It closes a robotic mower's hose-proof tub, holds the battery and carries the outer panels. 50,000 a year; sun, rain, hose.

In mm; x right, y forward from the drive axle, z up from the tub's rim:
- Rim: 4 wide, outer corners (±157,58) (±157,−223) (±62,−354). Foam seal: 5 wide, 4 high when closed.
- Tub posts: tops at z −21, 3.9 screws with sealing rings from below at (±137,38) (±139,−70) (±137,−205) (±100,−268) (±48,−334).
- Battery: 78×54×120, 0.42 kg, upright at (−92,−129.5), foot at z −82; lifts out. Two grooves, 4 wide, 5.25 deep and 80 high, run up its front from the foot, 22 either side of its middle. Its terminal, 36×12, comes up through the floor under it, on two 2.9 screws from below, 50 apart.
- Lid: 4 mm hinge pins at y −70, z 29; arms 22 wide at x −131, −46. It presses a foam gasket, 4 wide, on the rim round the battery. Bolt catches at (−92,−203), z 33.
- Cutter's guide rods: 8 mm, tops at z 3, at (99.1,−115) (−6,−164). Dial shaft: 8 mm, with an O-ring, (58,−76).
- Panel screws, 3.9, from below, with sealing rings on those inside the tub's rim: (143,−125) (140,−5) (−135,−5) (−128,−47) (−52,−47) (−12,−75) (60,−207) (±165.5,56) (±165.5,−44) (±165.5,−65) (±24,0) (±24,42); three on a 70 circle about (0,−298).
- Lead grommets, 15: (26,−130) (0,10) (0,−298).

So many neighbours meet here that one moulding must place them all. I choose ASA for the sun, with a 4 mm deck whose side walls hang down outside the tub and shed water.

Under the deck two low walls form a groove for the foam seal; along the rear the cover's own wall serves as the outer one. Ten bosses reach down 25 mm to the tub's posts, so the screws that close the tub enter from below and don't pierce the deck. The battery stands in a bay with 2.5 mm walls and 0.3 mm of play a side. Its rim rises 15 mm above the deck, so standing water can't run in. Four lugs, bored 3.92 mm, grip the hinge pins, and a small wall with a window takes the lid's bolt.

One guide rod enters a round socket. The other lies in a slot 2 mm longer than it is wide, pointing at the first, because cover and tub shrink differently. The panels' screws pass through 4.3 mm holes. Collars and pegs on the deck place most panels before they are screwed down. An 8 mm hole takes a membrane vent, so that the sealed tub can breathe.

The model, in CadQuery:

```python
"""Cover. x and y are the brief's; z = 0 lies 221 below the tub's rim, which is at z = 221 here."""

import math
import cadquery as cq

SHELL = 4  # deck and side walls, and the tub's rim
THIN = 2.5  # walls of the battery bay and the fender
DRAFT = 1
CORE_DRAFT = 0.6  # ribs, bosses and bores
CORNER, ROOT = 1.2, 0.6  # inside radii: between walls, and at the roots of ribs and bosses
RIB = 2
BOSS, PILOT, CLEAR = 8, 3.2, 4.3  # for 3.9 thread-forming screws
SMALL_BOSS = 6
SMALL_PILOT = 2.4
PIN_SEAT = 3.92  # for 4 mm pins
GROMMET = 15  # its hole lets the plugs through
FAR = 900  # cuts right through
DECK = 229
TUB_HALF = [(62, -354, 14), (157, -223, 25), (157, 58, 20)]
COVER_HALF = [(68, -361, 14), (174, -215, 22), (174, 68, 6)]
COVER_HEM = [(-400, 150), (-149, 150), (-149, 158), (-185, 190), (-400, 190)]  # cut from its lower edge
COVER_LOW = 158
COVER_SCREWS, TOWER_TOP = [(137, 38), (139, -70), (137, -205), (100, -268), (48, -334)], 200
HOOD_SCREWS = [(143, -125), (140, -5), (-135, -5), (-128, -47), (-52, -47), (-12, -75), (60, -207)]
NOSE_SCREWS = [(165.5, 56), (165.5, -44), (165.5, -65)]
FENDER_WALL, FENDER_WINDOW = (171.3, -71, 52), (12, 8.5)  # its x, and from where to where; width and height
LOCATOR, LOCATOR_HEIGHT, LOCATOR_PLAY = 4.5, 3, 0.3  # pegs and collars that place a moulding for its screws
POD_GATE, ANTENNA_GATE = (0, 62), (0, -20)
POD_PEGS, ANTENNA_PEGS = [(-12, 58), (12, 58)], [(-22, -12), (22, -12)]
DECK_GROMMETS = [(26, -130), (0, 10)]  # panel and camera leads
VENT = (90, -20)  # a membrane under the hood lets the sealed tub breathe
POD_SCREWS = [(24, 0)]
POD_BASE_SCREWS = [(24, 42)]
ANTENNA = (0, -298)
ANTENNA_SEAT = -270
ANTENNA_TAB = (52, 66, 243)
LID_TOP = 265
LID_HINGE = (-70, 250)
LID_ARMS = [-131, -46]
LID_LUGS = (13.8, 25.8)
LATCH = (-92, -191)
CATCH_Y = -203
BAY, BAY_FLOOR, BAY_TOP, PACK = (-92, -129.5), 139, 244, (78, 54, 120)
BAY_RAILS = [-22, 22]
BAY_PLAY = 0.3
BAY_RIM = (2.2, 6.2)
CUTTER = (58, -164)
ROD = 8
ROD_CIRCLE = 64
ROD_ANGLES = (50, 180)
ROD_FLOAT = 2  # in the cover's slot
RODS = [(CUTTER[0] + ROD_CIRCLE * math.cos(math.radians(a)), CUTTER[1] + ROD_CIRCLE * math.sin(math.radians(a))) for a in ROD_ANGLES]
DIAL = (58, -76)
DIAL_SHAFT = 8
SHAFT_FOOT = 135
SHAFT_CLIP = 78


def spot(axis, u, v, level):
    """A point of an outline that lies across the axis: (x, y) along z, (y, z) along x, (x, z) along y."""
    return cq.Vector(*{"z": (u, v, level), "x": (level, u, v), "y": (u, level, v)}[axis])


def both(half):
    """The whole of an outline or a pattern, from its right half."""
    return [*half, *[(-p[0], *p[1:]) for p in reversed(half) if p[0]]]


def span(u0, u1, v0, v1, radius=0):
    return [(u0, v0, radius), (u1, v0, radius), (u1, v1, radius), (u0, v1, radius)]


def pad(centre, width, length, radius=0):
    return span(centre[0] - width / 2, centre[0] + width / 2, centre[1] - length / 2, centre[1] + length / 2, radius)


def polar(radius, angle, centre=(0, 0)):
    return (centre[0] + radius * math.cos(math.radians(angle)), centre[1] + radius * math.sin(math.radians(angle)))


def circle_of(count, radius, first=0, centre=(0, 0)):
    return [polar(radius, first + 360 * k / count, centre) for k in range(count)]


def turned(points, angle, centre=(0, 0)):
    return [(*polar(math.hypot(*p[:2]), math.degrees(math.atan2(p[1], p[0])) + angle, centre), *p[2:]) for p in points]


def slope(angle):
    return math.tan(math.radians(angle))


def inset(points, by):
    """The outline, convex and counterclockwise, moved inward."""
    corners = [cq.Vector(p[0], p[1], 0) for p in points]
    moved = []
    for k, corner in enumerate(corners):
        a, b = (corner - corners[k - 1]).normalized(), (corners[(k + 1) % len(corners)] - corner).normalized()
        radius = points[k][2] if len(points[k]) > 2 else 0
        new = corner + (b - a) * (by / a.cross(b).z)
        moved.append((new.x, new.y, radius and radius - by))
    return moved


def outline(points, level, axis="z"):
    """The edges of an outline with its corners rounded."""
    corners = [spot(axis, *p[:2], level) for p in points]
    turns = []
    for k, corner in enumerate(corners):
        a, b = (corners[k - 1] - corner).normalized(), (corners[(k + 1) % len(corners)] - corner).normalized()
        radius, half = points[k][2] if len(points[k]) > 2 else 0, math.acos(a.dot(b)) / 2
        reach = radius / math.tan(half)
        turns.append((corner + a * reach, corner + (a + b).normalized() * (radius / math.sin(half) - radius), corner + b * reach))
    edges = []
    for k, (start, middle, end) in enumerate(turns):
        edges.append(cq.Edge.makeLine(turns[k - 1][2], start))
        if (end - start).Length > 1e-6:
            edges.append(cq.Edge.makeThreePointArc(start, middle, end))
    return edges


def wall(a, b):
    """The plane between two parallel lines, or the cone or cylinder between two coaxial arcs."""
    if a.geomType() == "LINE":
        corners = [a.startPoint(), a.endPoint(), b.endPoint(), b.startPoint()]
        return cq.Face.makeFromWires(cq.Wire.makePolygon(corners, close=True))
    centre, start = a.arcCenter(), a.startPoint()
    section = cq.Wire.makePolygon([centre, start, b.startPoint(), b.arcCenter()], close=True)
    way = (start - centre).cross(a.tangentAt(0)).normalized()
    sector = cq.Solid.revolve(section, [], math.degrees(a.Length() / a.radius()), centre, centre + way)
    return next(face for face in sector.Faces() if face.geomType() in ("CONE", "CYLINDER"))


def tiers(rows, axis="z"):
    """A solid that runs straight from outline to outline; the two rows are (level, outline)."""
    first, last = [outline(points, level, axis) for level, points in rows]
    ends = [cq.Face.makeFromWires(cq.Wire.assembleEdges(edges)) for edges in (first, last)]
    walls = [wall(a, b) for a, b in zip(first, last)]
    return cq.Workplane(obj=cq.Solid.makeSolid(cq.Shell.makeShell(ends + walls)))


def block(points, start, end, draft=DRAFT, axis="z"):
    """Extrudes an outline from start to end, narrowing by the draft."""
    return tiers([(start, points), (end, inset(points, abs(end - start) * slope(draft)))], axis)


def pegs(places, start, end, diameter, draft=CORE_DRAFT, axis="z"):
    """A round boss at each place, narrowing from start to end by the draft."""
    height, way = abs(end - start), spot(axis, 0, 0, math.copysign(1, end - start))
    solids = []
    for p in places:
        foot = spot(axis, *p[:2], start)
        if draft:
            solids.append(cq.Solid.makeCone(diameter / 2, diameter / 2 - height * slope(draft), height, foot, way))
        else:
            solids.append(cq.Solid.makeCylinder(diameter / 2, height, foot, way))
    return cq.Workplane(obj=cq.Compound.makeCompound(solids))


def holes(places, start, end, diameter, draft=0, axis="z"):
    return pegs(places, start, end, diameter, draft, axis)


def bosses(body, places, root, tip, small=False, depth=14):
    """Bosses for thread-forming screws, with their pilot holes."""
    bottom = tip + math.copysign(min(depth, abs(tip - root) - 0.5), root - tip)
    body = body.union(pegs(places, tip, root, SMALL_BOSS if small else BOSS, -CORE_DRAFT))
    return body.cut(holes(places, tip, bottom, SMALL_PILOT if small else PILOT, CORE_DRAFT))


def ribs(lines, root, tip, thick=RIB):
    """A rib along each line ((u, v), (u, v)); thick at its tip, and drafted to its root."""
    blades = []
    for a, b in lines:
        length, angle = math.dist(a, b), math.degrees(math.atan2(b[1] - a[1], b[0] - a[0]))
        plan = turned(span(0, length, -thick / 2, thick / 2), angle, a)
        blades.append(block(plan, tip, root, -CORE_DRAFT).val())
    return cq.Workplane(obj=cq.Compound.makeCompound(blades))


def round_off(body, level, radius):
    """Rounds the edges that lie at one level."""
    return body.edges().filter(lambda e: all(abs(e.positionAt(t).z - level) < 0.01 for t in (0, 0.5, 1))).fillet(radius)


def round_roots(body, level, rise, radius, where=lambda middle: True):
    """Rounds the inside corners in which walls, ribs and bosses rise (1) or hang (-1) from the face at one level."""
    floors = [
        face
        for face in body.faces().vals()
        if face.geomType() == "PLANE" and face.normalAt().z * rise > 0.9999 and abs(face.Center().z - level) < 0.01
    ]
    roots = []
    for edge in [edge for face in floors for edge in face.Edges()]:
        middle = edge.positionAt(0.5)
        if not where(middle):
            continue
        sides = [face for face in edge.ancestors(body.val(), "Face").Faces() if (face.Center().z - level) * rise > 0.01]
        if any(face.normalAt(middle).normalized().z * rise < 0.5 for face in sides):
            roots.append(edge)
    return body.newObject(roots).fillet(radius)


def moved(places, by):
    return [(p[0] + by[0], p[1] + by[1]) for p in places]


def bay_plan(out=0):
    return inset(pad(BAY, *PACK[:2], 7), -out - BAY_PLAY)


def collars(body, places, height):
    """Sockets on the deck, each with a lead-in, for the bosses of what stands there."""
    bore = BOSS + LOCATOR_PLAY
    return (
        body.union(pegs(places, DECK, DECK + height, bore + 4.2))
        .cut(holes(places, DECK, DECK + height, bore, -CORE_DRAFT))
        .cut(holes(places, DECK + height, DECK + height - 1, bore + 1.4, 35))
    )


def fender_window():
    return pad((NOSE_SCREWS[1][1], DECK + 0.5 + FENDER_WINDOW[1] / 2), *FENDER_WINDOW, 1)


def rod_slot(centre, more):
    """So much wider than a guide rod, and longer along the line from rod to rod."""
    return turned(pad((0, 0), ROD + ROD_FLOAT + more, ROD + more, (ROD + more) / 2 - 0.2), sum(ROD_ANGLES) / 2 - 90, centre)


plan, rim, under = both(COVER_HALF), both(TUB_HALF), DECK - SHELL
lugs = [x + side * along for x, side in zip(LID_ARMS, (1, -1)) for along in LID_LUGS]
groove = (
    block(inset(rim, -3), under, under - 10, CORE_DRAFT)
    .cut(block(span(-FAR, FAR, -FAR, -338), DECK, DECK - 20, -DRAFT))
    .cut(block(inset(rim, -1), under, under - 10, -CORE_DRAFT))
    .union(block(inset(rim, SHELL + 1), under, under - 10, CORE_DRAFT))
    .cut(block(inset(rim, SHELL + 3), under, under - 10, -CORE_DRAFT))
)
cover = round_off(block(plan, DECK, COVER_LOW, -DRAFT), DECK, 1.2)
cover = cover.cut(block(inset(plan, SHELL), under, COVER_LOW, -DRAFT))
cover = round_roots(cover, under, -1, SHELL / 4)
cover = cover.cut(block(COVER_HEM, -FAR, FAR, 0, "x"))
cover = cover.union(groove)  # for the rim seal
for side in (1, -1):
    # seam and tab of the antenna's seat
    inner, outer, top = ANTENNA_TAB
    cover = cover.cut(ribs([((side * outer, ANTENNA_SEAT), (side * 131, ANTENNA_SEAT))], DECK + 1, DECK - 0.6, 0.9))
    cover = cover.union(block(pad((side * (inner + outer) / 2, ANTENNA_SEAT + 1.5), outer - inner, 3, 1), DECK, top))
    x, start, end = FENDER_WALL
    cover = cover.union(ribs([((side * x, start), (side * x, end))], DECK, 245, THIN))
    cover = cover.cut(block(fender_window(), side * (x - 2), side * (x + 2), 0, "x"))
cover = collars(cover, both(NOSE_SCREWS[:1]), 10.5)
cover = collars(cover, [HOOD_SCREWS[1], HOOD_SCREWS[2], *both(POD_SCREWS)], LOCATOR_HEIGHT)
cover = cover.union(pegs(POD_PEGS + moved(ANTENNA_PEGS, ANTENNA), DECK, DECK + LOCATOR_HEIGHT, LOCATOR, 10))
# battery bay with the pack's rails
cover = (
    cover.union(block(bay_plan(THIN), BAY_FLOOR - THIN, DECK, -CORE_DRAFT))
    .union(block(bay_plan(BAY_RIM[1]), DECK, BAY_TOP, CORE_DRAFT))
    .cut(block(bay_plan(), BAY_FLOOR, BAY_TOP, -CORE_DRAFT))
)
cover = round_roots(cover, BAY_FLOOR, 1, CORNER)
cover = round_off(cover, BAY_FLOOR - THIN, CORNER + THIN)
for level, rise in ((under, -1), (DECK, 1)):
    cover = round_roots(cover, level, rise, CORNER, lambda p: abs(p.x - BAY[0]) < PACK[0] / 2 + 8 and abs(p.y - BAY[1]) < PACK[1] / 2 + 8)
rails = [((BAY[0] + x, BAY[1] + PACK[1] / 2 - 4), (BAY[0] + x, BAY[1] + PACK[1] / 2 + 1.8)) for x in BAY_RAILS]
cover = cover.union(ribs(rails, BAY_FLOOR, BAY_FLOOR + 70, 2.2))
cover = cover.cut(block(pad(BAY, 36.4, 12.4, 1), BAY_FLOOR, BAY_FLOOR - THIN, 0))
cover = bosses(cover, [(BAY[0] + x, BAY[1]) for x in (-25, 25)], BAY_FLOOR - THIN, BAY_FLOOR - 11, True)
# the lid's hinge and catch
for x in lugs:
    cover = cover.union(tiers([(DECK, pad((x, LID_HINGE[0]), 4.4, 13)), (LID_HINGE[1] + 5, pad((x, LID_HINGE[0]), 3.8, 9))]))
    cover = cover.cut(holes([LID_HINGE], x - 3, x + 3, PIN_SEAT, axis="x"))
cover = cover.union(block(pad((LATCH[0], CATCH_Y - 1.5), 26, 3.6), DECK, LID_TOP - 5, CORE_DRAFT))
cover = cover.cut(block(span(LATCH[0] - 8, LATCH[0] + 8, LID_TOP - 13.6, LID_TOP - 8.8), CATCH_Y - 5, CATCH_Y + 2, 0, "y"))
# bosses and holes
cover = bosses(cover, both(COVER_SCREWS), under, TOWER_TOP, depth=26)
cover = (
    cover.union(pegs(RODS[:1], DECK - 14, under, 13, -CORE_DRAFT))
    .cut(holes(RODS[:1], DECK - 14, under, ROD + 0.2))
    .union(block(rod_slot(RODS[1], 5), DECK - 14, under, -CORE_DRAFT))  # the second rod lies in a slot that points at the first
    .cut(block(rod_slot(RODS[1], 0.2), under, DECK - 14, -CORE_DRAFT))
    .union(pegs([DIAL], SHAFT_FOOT + SHAFT_CLIP + 1.4, under, 15, -CORE_DRAFT))
    .cut(holes([DIAL], DECK, DECK - 20, DIAL_SHAFT + 0.2))
    .cut(holes([DIAL], SHAFT_FOOT + SHAFT_CLIP + 1.4, SHAFT_FOOT + SHAFT_CLIP + 4, DIAL_SHAFT + 1.8, 20))  # leads the shaft's O-ring in
)
cover = round_roots(cover, under, -1, 0.5, lambda p: all(math.dist((p.x, p.y), rod) > ROD / 2 + ROD_FLOAT for rod in RODS))
located = HOOD_SCREWS + both(POD_SCREWS) + POD_PEGS + moved(ANTENNA_PEGS, ANTENNA)
cover = round_roots(cover, DECK, 1, ROOT, lambda p: abs(p.x) < 160 and all(math.dist((p.x, p.y), at) > BOSS / 2 + 1 for at in located))
cover = (
    cover.cut(holes([POD_GATE, *moved([ANTENNA_GATE], ANTENNA)], DECK, DECK - 0.8, 9, 45))  # room for the stumps of two sprues
    .cut(holes(HOOD_SCREWS + both(NOSE_SCREWS + POD_SCREWS + POD_BASE_SCREWS) + circle_of(3, 35, 90, ANTENNA), DECK, under, CLEAR))
    .cut(holes([*DECK_GROMMETS, ANTENNA], DECK, under, GROMMET))
    .cut(holes([VENT], DECK, under, 8))
)

result = cover
```
